Behind a stepper motor's stator, one part closes the motor, carries the rear bearing and holds a brake and its cover. Distances run forwards from its rear face; directions are seen from the rear, lead exit up.

- Stator at 17 mm: register 82.5 mm across, 1.5 mm deep, true to the bearing within 0.02 mm.
- Bearing 35 x 11 mm, from 5 to 16 mm, free to slide; 104 N sideways (220 x 28.5 / 60.5). A 34.5 mm wave spring behind it needs 2 mm and pushes with 99 N.
- Four M4 tie screws reach 7.5 mm past the stator joint, 24 mm left of and 38.5 mm above the axis, then every quarter turn. M3 cover screws enter 7.5 mm from behind on the same lines.
- Brake: three M4 screws at radius 35 mm, evenly spaced from 15 degrees above right, entering 7.4 mm; 7 Nm.
- Windings and their board fill a ring from 45 to 78.4 mm across and come within 9 mm.
- Lead grommet: 10 mm neck, centred at 9 mm.
- Shaft: 12 mm where it runs through to the brake.
- Outline as the stator's: 86 mm square, its corners recessed at 6 mm radius round the motor's mounting screws, which stand on a 69.6 mm square.
- 20,000 yearly; IP40.

Screws enter this bell from both ends, and the windings leave little depth for them. It is die-cast in aluminium A380, since milling the hollow from solid would cost more at 20,000 a year, and then turned, drilled and tapped.

Each tie screw shares a lobe with a cover screw. One cored hole runs through, with an M4 thread from the front and M3 from the rear. The screw tips stay 2 mm apart: 17 - 7.5 - 7.5. The other four lobes are free to be cored out.

The floor is 3 mm thick, too thin to hold the brake's M4 threads. Three bosses raise it to 7.5 mm, which covers the 7.4 mm of screw and still clears the windings. Each screw sees 7 / (3 x 0.035) = 67 N from the brake's torque.

The bearing pocket is 35.02 mm, so the wave spring can slide the bearing. It is turned in the same chucking as the spigot. The grommet's notch opens towards the stator, which traps the grommet when the joint closes.

The part in CadQuery (millimetres):

```python
"""Rear bell.

z runs forwards from the rear face, y up to the lead exit, and x to the left as seen from the rear.
In these axes the tie and cover screws are at REAR_TIES, and the free lobes at TIES.
"""

from math import cos, hypot, radians, sin, sqrt, tan
import cadquery as cq

FRAME = 86
HALF = FRAME / 2
REAR_L = 17
EDGE_R = 0.8
MOUNT_PITCH = 69.6
RECESS_R, LOBE_R = 6, 3.5
LOBE = MOUNT_PITCH / 2 - RECESS_R
TIE_X, TIE_Y = -24, 38.5
PITCH = {2: 0.4, 3: 0.5, 4: 0.7}
DRAFT, CORE_DRAFT, STOCK = 1, 2, 0.4
REGISTER_D, REGISTER_H = 82.5, 1.5
SPIGOT_D, SPIGOT_H = REGISTER_D - 0.01, REGISTER_H - 0.2  # h6
CAVITY_R, BOSS_R, FLOOR_T = 39.7, 21, 3
RELIEF_D, RELIEF_H, SHAFT_HOLE = 27, 0.6, 15
TIE_THREAD = 9.2
TIE_DRILL = 10.4
SCREW_LEAD_IN = 4.4
BRAKE_BOSS_H = 7.5
BEARING_D = 35
POCKET_D = BEARING_D + 0.02
CHAMFER = 0.5
BRAKE_PCD = 70
BOLT_START = 15
GROMMET_AT = 8
GROMMET_NECK = 10
GROMMET_GRIP = 2.2
TIES = [(TIE_X, TIE_Y), (-TIE_Y, TIE_X), (-TIE_X, -TIE_Y), (TIE_Y, -TIE_X)]
BOLTS = [(BRAKE_PCD / 2 * cos(radians(BOLT_START + a)), BRAKE_PCD / 2 * sin(radians(BOLT_START + a)))
         for a in (0, 120, 240)]


def lean(height, angle):
    return height * tan(radians(angle))


def drafted(section, z, amount, angle):
    """A prism along z from section(inset), drawn at height z; its walls lean in by the angle."""
    near = section(0).moved(cq.Location((0, 0, z)))
    far = section(lean(abs(amount), angle)).moved(cq.Location((0, 0, z + amount)))
    return cq.Workplane(obj=cq.Solid.makeLoft([near, far], True))


def outline(inset=0):
    """The body's section: a square, recessed round each mounting screw."""
    a, b = LOBE - inset, HALF - inset
    points = [(b, -a), (b, a), (a, a), (a, b), (-a, b), (-a, a),
              (-b, a), (-b, -a), (-a, -a), (-a, -b), (a, -b), (a, -a)]
    section = cq.Wire.makePolygon([cq.Vector(*p) for p in points], close=True)
    corners = sorted(section.Vertices(), key=lambda v: v.Center().Length)
    section = section.fillet2D(RECESS_R + inset, corners[:4])
    corners = sorted(section.Vertices(), key=lambda v: v.Center().Length)
    return section.fillet2D(LOBE_R - inset, corners[-8:])


def mouth(inset=0):
    """The cavity's section: a circle with a bay for the grommet, its corners rounded by 1."""
    r = CAVITY_R - inset
    half_width, reach = (GROMMET_NECK + 8) / 2, HALF - GROMMET_GRIP + 0.3
    side, end = half_width - inset, reach - inset
    # centres of the outer and inner corner arcs
    outer_x, outer_y = half_width - 1, reach - 1
    inner_x = half_width + 1
    inner_y = sqrt((CAVITY_R + 1) ** 2 - inner_x ** 2)
    x, y = inner_x * r / (CAVITY_R + 1), inner_y * r / (CAVITY_R + 1)
    return (
        cq.Workplane("XY")
        .moveTo(-outer_x, end)
        .lineTo(outer_x, end)
        .tangentArcPoint((side, outer_y), relative=False)
        .lineTo(side, inner_y)
        .tangentArcPoint((x, y), relative=False)
        .threePointArc((0, -r), (-x, y))
        .tangentArcPoint((-side, inner_y), relative=False)
        .lineTo(-side, outer_y)
        .tangentArcPoint((-outer_x, end), relative=False)
        .close()
        .val()
    )


def arch(width, length):
    """A half circle about the origin with straight flanks that run along +x."""
    r = width / 2
    return (
        cq.Workplane("XY")
        .moveTo(length, r)
        .lineTo(0, r)
        .threePointArc((-r, 0), (0, -r))
        .lineTo(length, -r)
        .close()
        .val()
    )


def turned(*points):
    """A solid of revolution from its (r, z) corners."""
    return cq.Workplane("XZ").polyline(points).close().revolve(360, (0, 0, 0), (0, 1, 0))


def tapped(size, thread, depth):
    """A blind metric hole along +z, with the drill's point."""
    core = (size - PITCH[size]) / 2
    return turned((0, 0), (size / 2, 0), (size / 2, thread), (core, thread), (core, depth), (0, depth + lean(core, 31)))


def bearing_boss(top):
    """A bell's boss as cast; the bell's outer face is z = 0."""
    return turned((0, 1), (BOSS_R + lean(top, CORE_DRAFT), 1), (BOSS_R, top), (0, top))


def pocket_core(top):
    """The bearing pocket and shaft hole as cast."""
    r, hole, floor = BEARING_D / 2 - 0.3, SHAFT_HOLE / 2 - STOCK, FLOOR_T + STOCK
    core = turned((0, -3), (hole - 0.3, -3), (hole, floor), (r - lean(top - floor, CORE_DRAFT), floor), (r, top), (0, top))
    return core.edges(cq.selectors.RadiusNthSelector(-2)).fillet(0.8)


def bell_cuts(length, boss):
    """What the lathe takes from a bell's open side: joint face, spigot, bearing pocket and shaft hole."""
    top, mouth_r = length + SPIGOT_H, POCKET_D / 2 + CHAMFER
    return turned((0, -3), (SHAFT_HOLE / 2, -3), (SHAFT_HOLE / 2, FLOOR_T - RELIEF_H), (RELIEF_D / 2, FLOOR_T - RELIEF_H),
                  (RELIEF_D / 2, FLOOR_T), (POCKET_D / 2, FLOOR_T), (POCKET_D / 2, boss - CHAMFER), (mouth_r, boss), (mouth_r, top),
                  (SPIGOT_D / 2, top), (SPIGOT_D / 2, length), (FRAME, length), (FRAME, top + 1), (0, top + 1))


REAR_TIES = [(-x, y) for x, y in TIES]


def room_edge(edge):
    """True for the edges round the floor and the brake bosses, but not where a boss's flanks run into its round end."""
    box, centre = edge.BoundingBox(), edge.Center()
    level = box.zmax - box.zmin < 0.1
    at_wall = hypot(centre.x, centre.y) > BRAKE_PCD / 2 + 2
    return box.zmax < BRAKE_BOSS_H + 0.1 and (level or at_wall)


def rear_casting():
    face, top = REAR_L + STOCK, REAR_L + SPIGOT_H + STOCK

    room = drafted(mouth, top, FLOOR_T - top, CORE_DRAFT).cut(bearing_boss(REAR_L))
    brake_boss = drafted(lambda inset: arch(9 - 2 * inset, 8 - inset), FLOOR_T, BRAKE_BOSS_H - FLOOR_T, 2 * CORE_DRAFT)
    brake_boss = brake_boss.translate((BRAKE_PCD / 2, 0, 0))
    for a in (0, 120, 240):
        room = room.cut(brake_boss.rotate((0, 0, 0), (0, 0, 1), 180 - BOLT_START + a))
    room = room.edges().filter(room_edge).fillet(0.8)

    casting = drafted(outline, face, -face - STOCK, DRAFT).faces("<Z").edges().fillet(EDGE_R + STOCK)
    register = REGISTER_D / 2 + STOCK
    casting = casting.union(
        turned((0, REAR_L), (register, REAR_L), (register - lean(top - REAR_L, CORE_DRAFT), top), (0, top))
    )
    casting = casting.cut(room).cut(pocket_core(REAR_L))

    tie_core = turned((0, FLOOR_T), (2.7 - lean(face - FLOOR_T, CORE_DRAFT), FLOOR_T), (2.7, face), (0, face))
    for x, y in TIES:
        casting = casting.cut(tie_core.translate((x, y, 0)))
    screw_core = turned((0, -STOCK), (1.5 - lean(face + STOCK, DRAFT), -STOCK), (1.5, face), (0, face))
    for x, y in REAR_TIES:
        casting = casting.cut(screw_core.translate((x, y, 0)))

    # notch for the grommet
    neck = GROMMET_NECK / 2
    notch = (
        cq.Workplane("XZ", origin=(0, HALF, REAR_L - GROMMET_AT))
        .moveTo(neck, 0)
        .lineTo(neck + lean(10, DRAFT), 10)
        .lineTo(-neck - lean(10, DRAFT), 10)
        .lineTo(-neck, 0)
        .threePointArc((0, -neck), (neck, 0))
        .close()
        .extrude(6)
    )
    return casting.cut(notch)


bell = rear_casting().cut(bell_cuts(REAR_L, REAR_L))
bell = bell.cut(cq.Workplane("XY", origin=(0, 0, -5)).box(2 * FRAME, 2 * FRAME, 5, centered=(True, True, False)))

tie_hole = tapped(4, TIE_THREAD, TIE_DRILL).rotate((0, 0, 0), (1, 0, 0), 180)
for x, y in REAR_TIES:
    bell = bell.cut(tie_hole.translate((x, y, REAR_L)))

# seen from the outer face, the ties and bolts are at their unmirrored places
outer_face = cq.Workplane(cq.Plane(origin=(0, 0, 0), xDir=(-1, 0, 0), normal=(0, 0, -1)))
bell = (
    bell.copyWorkplane(outer_face)
    .pushPoints(TIES)
    .cskHole(3, SCREW_LEAD_IN, 90)  # M3 for the cover
    .pushPoints(BOLTS)
    .hole(4)  # M4 for the brake
)

result = bell
```
